At the centre of a fan's front guard, 108 radial steel wires of 1.4 mm end at 38 mm from the shaft's axis and have to be joined into one stiff hub by this part, which lies behind them. Taking the face that the wires lie on as zero, a plastic trim disc of 98 mm inside diameter covers everything from the front and stands on three 5 mm bosses, equally spaced at 30 mm radius, each for a 2.2 mm screw from behind. The turning blade cap comes to 7.3 mm behind that face. Indoor air and damp cleaning cloths are the only exposure, and 100,000 are wanted yearly.

All 108 wires must be welded to it, so the hub is a flat ring of low-carbon steel DC01, 1.5 mm thick.

Its outside diameter is 88 mm, so every wire overlaps it by 6 mm. At 38 mm radius the wires are 2.2 mm apart, which leaves 0.8 mm between them for separate welds. The trim disc hides the edge.

A 44 mm hole opens the middle. Three 2.5 mm holes at 30 mm radius pass the disc's screws. Each has nearly 7 mm of metal to the inner edge, so the holes stay round in punching. The back is 5.8 mm from the blade cap, enough for the small screw heads.

A compound die cuts outline and holes in one stroke, which keeps them concentric. The blank is tumbled to take off burrs, and powder coated only after welding.

The part in CadQuery (millimetres):

```python
"""Front plate. Its back lies on z = 0; the wires lie on its front face, at z = 1.5."""

from math import cos, radians, sin
import cadquery as cq

CENTRE = [(0, 0)]


def polar(r, angle):
    return r * cos(radians(angle)), r * sin(radians(angle))


def around(r, count, start=0):
    return [polar(r, start + 360 * k / count) for k in range(count)]


PLATE_D = 88
PLATE_T = 1.5
DISC_SCREWS = around(30, 3, 90)

FRONT_PLATE_HOLES = [(CENTRE, 44), (DISC_SCREWS, 2.5)]

plate = cq.Workplane("XY").circle(PLATE_D / 2).extrude(PLATE_T)
for spots, d in FRONT_PLATE_HOLES:
    holes = cq.Workplane("XY").pushPoints(spots).circle(d / 2).extrude(PLATE_T)
    plate = plate.cut(holes)

result = plate
```
